Design the piece that joins a drive axle to its wheel on a 25 kg balancing robot. Take the outer face of the outer axle bearing as zero, outward positive.

The axle is 17 mm across and ends at 22.5, with an M6 thread in its end. It carries a parallel key 5 × 5 × 16 (DIN 6885 A), centred at 11, with its top 10.5 from the axis. The bearing's inner ring, 27 mm outside, wants to be clamped endwise by this part. Round the axle sits a bearing cap with a 35 mm bore; the heads of its screws reach out to 8 on a 49 mm circle. The wheel's sheet is 2.66 mm thick, has a 30 mm centre hole and four M6 clearance holes on a 56 mm circle, and its inner face lies at 19.

Torque reverses constantly, up to 12.5 N m; the wheel bears about 125 N. 60 a year.

Reversing torque goes through the key, so I check its flank. The force is 12.5 / 0.0085 = 1,470 N on 2 × 11 mm of straight flank, or 67 MPa. 6061-T6 bears that easily, and steel would only add weight.

The hub is turned, drilled and tapped, and its keyway broached right through. A 25 mm boss bears on the bearing's inner ring alone and passes inside the cap. The 70 mm flange starts at 9.5, which leaves 1.5 mm to the screw heads, and ends at 19 against the wheel. Its 9.5 mm thickness takes the full thread of M6 × 12 screws through the sheet.

A 29.8 mm pilot, 4 mm long, centres the wheel. The hub is 23 mm long and so ends 0.5 mm beyond the axle. A washer under the axle's end screw therefore clamps hub and bearing, and doesn't bottom on the shaft.

CAD program (build123d, mm):

```python
"""Hub."""

import math
from build123d import *

def polar(radius, degrees):
    return radius * math.cos(math.radians(degrees)), radius * math.sin(math.radians(degrees))


def bolt_circle(d, count, start=0):
    return [polar(d / 2, start + 360 * k / count) for k in range(count)]


HUB_BORE = 17
HUB_FACE = 19
HUB_LENGTH = 23
KEY = 5
KEYWAY_TOP = 10.8
WHEEL_SCREWS = bolt_circle(56, 4, 45)
HUB_SECTION = ((HUB_BORE / 2, 0, 0.5), (12.5, 0, 0.3), (12.5, 7), (15, 9.5), (35, 9.5, 0.5), (35, HUB_FACE, 0.5), (14.9, HUB_FACE),
               (14.9, HUB_LENGTH, 0.6), (HUB_BORE / 2, HUB_LENGTH, 0.5))


def chamfered(section):
    points = []
    for k, (r, z, *size) in enumerate(section):
        here = Vector(r, z)
        ends = [here + (Vector(*section[n % len(section)][:2]) - here).normalized() * size[0] for n in (k - 1, k + 1)] if size else [here]
        points += [(p.X, p.Y) for p in ends]
    return points


def half_section(section):
    with BuildSketch(Plane.XZ) as half:
        Polygon(*chamfered(section), align=None)
    return half.sketch


with BuildPart() as hub:
    revolve(half_section(HUB_SECTION), Axis.Z)
    with Locations(*WHEEL_SCREWS):
        Hole(3)
    with BuildSketch():
        Rectangle(KEYWAY_TOP, KEY, align=(Align.MIN, Align.CENTER))
    extrude(amount=HUB_LENGTH, mode=Mode.SUBTRACT)

result = hub.part
```
